An instrument box under a survey helicopter needs a cover that keeps rain and dust off a 260 × 130 × 140 mm instrument and two stacks of trim weights, whose studs stand 137 mm high and whose outer edges lie 108 mm from the centreline. Measured from the middle of the 680 × 232 mm floor plate's upper face, six 12 mm pillars, 158 mm tall and tapped M5, stand at x = −300, 85 and 305 mm and y = ±74 mm; hanger feet bolt down over them through the cover, and carry the payload, so the cover bears only their clamping. A 15 mm plug leaves forwards at y = −15 mm, 77 mm up, through a grommet that needs a 22 mm hole, and 24 covers are needed a year.

The pillars carry the payload, so this is a cover and can be thin. I use 1 mm 5052-H32, which folds without cracking. One laser-cut blank with four sides folded gives a pan of 676 × 228 × 159 mm, hung open side down. At 24 a year a drawing tool wouldn't pay.

The 159 mm depth is the pillar's 158 mm plus the sheet, so the rim meets the floor as the roof meets the pillars. Inside, 226 mm of width leaves 5 mm beside each trim stack.

The bends have a 1 mm inside radius, and the corners are relieved so that neighbouring folds don't collide. That leaves a slot of about 3 mm up each corner, which would let in rain and dust. I fill it with polyurethane sealant from roof to rim, over a strip of aluminium tape stuck inside to back it. The rim would leak too: folding holds its depth only to a few tenths of a millimetre, and the floor's edge stands out 2 mm all round and catches the water that runs down the walls. Once the screws are tight, a bead of the same sealant on that ledge closes it, and is cut and renewed whenever the cover comes off. The program notes both seals but doesn't draw them. Six 5.5 mm holes pass the M5 screws, and the front wall has the 22 mm hole for the grommet. The roof is only squeezed between hanger foot and pillar, so it needs no stiffening there.

CAD program (CadQuery, mm):

```python
"""Box shell. Built open side up, and hung the other way round.

The corner slots are filled with sealant over tape after folding, and the rim is sealed to the floor plate once the cover is screwed down; neither seal is drawn.
The origin is the middle of the roof's outer face, 159 mm above the floor plate; once hung, z points down and y is reversed.
BOX_X and HANGER_X count from the helicopter's mast, BOX_Z and SOCKET_Z from the ground.
"""

import math

import cadquery as cq

SIDES = (1, -1)
CLEAR = {3: 3.4, 4: 4.5, 5: 5.5, 6: 6.6, 8: 9, 10: 11}
BOX_X = (-148, 528)
BOX_HALF = 114
BOX_Z = (181, 340)
BOX_T = 1
HANGER_X = (-110, 275, 495)
PILLAR_Y = 74
SOCKET_Y = -15
SOCKET_Z = 258
GROMMET_D = 22


def folded_pan(length, width, height, thick):
    """A sheet on z = 0 with its four sides folded up, and relieved corners."""
    bend = 2 * thick
    pan = cq.Workplane("XY").rect(length - 2 * bend, width - 2 * bend).extrude(thick)
    c = math.cos(math.radians(45))
    for turn, reach, span in ((0, length, width), (90, width, length), (180, length, width), (270, width, length)):
        x = reach / 2 - bend
        side = (
            cq.Workplane("XZ")
            .moveTo(x, 0)
            .threePointArc((x + bend * c, bend - bend * c), (x + bend, bend))
            .lineTo(x + bend, height)
            .lineTo(x + bend - thick, height)
            .lineTo(x + bend - thick, bend)
            .threePointArc((x + thick * c, bend - thick * c), (x, bend - thick))
            .close()
            .extrude(span / 2 - bend - thick, both=True)
        )
        pan = pan.union(side.rotate((0, 0, 0), (0, 0, 1), turn))
    return pan


BOX_SIZE = (BOX_X[1] - BOX_X[0], 2 * BOX_HALF, BOX_Z[1] - BOX_Z[0])
BOX_MID = sum(BOX_X) / 2
PILLARS = [(x, side * PILLAR_Y) for x in HANGER_X for side in SIDES]

pillar_holes = (
    cq.Workplane("XY")
    .pushPoints([(x - BOX_MID, y) for x, y in PILLARS])
    .circle(CLEAR[5] / 2)
    .extrude(BOX_T)
)
socket_hole = (
    cq.Workplane("YZ", origin=(BOX_SIZE[0] / 2, -SOCKET_Y, BOX_Z[1] - SOCKET_Z))
    .circle(GROMMET_D / 2)
    .extrude(-BOX_T)
)

result = folded_pan(*BOX_SIZE, BOX_T).cut(pillar_holes).cut(socket_hole)
```
